A toy robot reads picture cards with a camera in its eye, and this is the clear cover in front of it. It should bulge like an eye. The camera must see through it without distortion that upsets the reading, and children will poke it and drop the robot.

Take the seat as zero, with forward positive. The cover stands on a black mask that offers a flat ring from 30.2 to 33.4 mm across. Outside that ring the mask has a step 0.6 mm deep. Round the cover is a white ring whose bore is 35.4 mm at the seat and widens slightly forward. The ring's front rim lies between 3.4 and 5.6 mm, and the cover's edge should stay hidden below it. No part of the camera comes forward of the seat. One per robot, 100,000 robots a year.

Clear and hard to crack points to polycarbonate, injection moulded between polished halves.

The front is a shallow dome whose crown stands 7.4 mm above the seat. Inner and outer faces are nearly concentric, with radii of about 37.7 and 38.9 mm, so the wall stays close to 1.5 mm and bends the camera's view very little. An even wall also keeps sink marks out of the optical area.

A short skirt carries the dome. Its top edge is at 3.2 mm, just under the lowest part of the surrounding rim. The skirt is 35.3 mm across at the foot, which leaves 0.1 mm to the bore.

The foot is about 1.5 mm wide, but only its inner 0.5 mm stands on the mask's flat. The rest hangs over the step, where there is room for cement and for the gate's mark. Neither can then lift the window off its seat.

The model, in OpenSCAD:

```openscad
// Eye window. z points forward along the eye's axis; the seat, zero in the brief, is at z = 44.

$fn = 180;

FIT = 0.1;  // draft inside the skirt: its radius grows by this much down to the foot
RING_BORE_R = 17.8;
WINDOW_SEAT = 44;
WINDOW_EDGE = 47.2;
WINDOW_CROWN = 51.4;

r = RING_BORE_R - 0.22;
t = 1.5;
steps = 24;  // segments in each dome arc

// radius of a dome that is level at its crown and drops by h at radius r
function dome_r(r, h) = (r * r + h * h) / (2 * h);

// dome profile, from the crown on the axis out to the edge
function dome(r, edge, crown) =
    let (R = dome_r(r, crown - edge), a = asin(r / R))
    [for (i = [0:steps]) [R * sin(a * i / steps), crown - R + R * cos(a * i / steps)]];

function reversed(pts) = [for (i = [len(pts) - 1:-1:0]) pts[i]];

module window() {
    rotate_extrude()
        polygon(concat(
            dome(r, WINDOW_EDGE, WINDOW_CROWN),
            [[r + 0.05, WINDOW_SEAT], [r - t + FIT, WINDOW_SEAT]],
            reversed(dome(r - t, WINDOW_EDGE - 0.9, WINDOW_CROWN - t))
        ));
}

window();
```
